When a high-voltage fuse blows, this shaft carries the movement from a bar over the fuses to a latch outside the cubicle's front. It turns 10 degrees in two flanged plastic bushes of 16 mm bore, whose inner flange faces are 794 mm apart. From the rear flange face, two 10 mm thick insulating arms that carry the bar are centred at 256 and 466 mm. The latch is an 8 mm plate whose rear face lies 42 mm beyond the front flange face, and is fitted from outside. Torque is 15.4 Nm, and the latch lets go after about 1 degree, so twist matters. A wall stands 15 mm behind the rear flange face. Forty a year.

Two arms and a latch must turn together without slip, and the arms sit anywhere along the bar. Hexagon bar, 19 mm across flats, drives the arms directly with no keys or cross-holes. It is S235, sawn, turned at both ends and zinc plated.

Twist from the farther arm to the latch, over 538 mm of hexagon and 42 mm of journal, is 15,400 / 79,000 x (538 / 15,000 + 42 / 6270) = 0.0083 rad, or 0.5 degrees.

The hexagon is 793 mm long, which leaves 1 mm of end play between the bushes. The journals are 15.9 mm for the 16 mm bores. The rear one is only 8 mm long and stays clear of the wall.

In front, a 10 mm square drives the latch. Its corners measure 14.1 mm, so it passes through the bush. It is 7.5 mm long, half a millimetre less than the latch, so a screw in the M6 end hole clamps the plate against the journal's shoulder.

The model, in build123d:

```python
"""Trip shaft. It lies along y, with its front toward -y; the rear bush's flange face is at y = -5, and the front one's at y = -799."""

from build123d import *

CASE_T = 2
MV_D = 800
FRONT_T = 8
FACE_Y = -MV_D - FRONT_T
LEVER_T = 8
TRIP_SPRING_Y, LATCH_Y, ARM_Y, HAND_Y, DISC_Y, SWITCH_SPRING_Y = (FACE_Y - d for d in (22, 33, 43, 52, 66, 112))  # axes of springs, rear faces of plates
LEVER_SQUARE = LEVER_T - 0.5
TRIP_HEX = 19
TRIP_JOURNAL = 16
TRIP_SQUARE = 10
TRIP_TAP = 18
TRIP_REAR = 8
TRIP_FIT, TRIP_SHOULDERS = TRIP_JOURNAL - 0.1, [1.5 - MV_D, -2 * CASE_T - 1.5]
PLANES = {"X": (Plane.YZ, 1), "Y": (Plane.XZ, -1), "Z": (Plane.XY, 1)}  # a sketch's axes: y z, x z, x y
CUT = Mode.SUBTRACT
FAR = 8000
ORIGIN = [(0, 0)]


def rects(w, h, at=ORIGIN, r=0):
    with BuildSketch() as s:
        with Locations(*at):
            RectangleRounded(w, h, r) if r else Rectangle(w, h)
    return s.sketch


def circles(d, at=ORIGIN):
    with BuildSketch() as s:
        with Locations(*at):
            Circle(d / 2)
    return s.sketch


def hexagon(flats, angle=0):
    with BuildSketch() as s:
        RegularPolygon(flats / 2, 6, major_radius=False, rotation=angle)
    return s.sketch


def prism(axis, sketch, start, end, mode=Mode.ADD):
    """Extrudes a sketch along an axis of the part that is being built."""
    plane, sign = PLANES[axis]
    extrude(plane.offset(sign * start) * sketch, amount=end - start, dir=plane.z_dir * sign, mode=mode)


def holes(axis, d, at=ORIGIN, start=-FAR, end=FAR):
    if at:
        prism(axis, circles(d, at), start, end, CUT)


end = LATCH_Y - LEVER_SQUARE
with BuildPart() as p:
    prism("Y", hexagon(TRIP_HEX, 30), *TRIP_SHOULDERS)
    prism("Y", circles(TRIP_FIT), LATCH_Y, TRIP_SHOULDERS[1] + TRIP_REAR)
    prism("Y", rects(TRIP_SQUARE, TRIP_SQUARE), end, LATCH_Y)
    holes("Y", 6, start=end, end=end + TRIP_TAP)

result = p.part
```
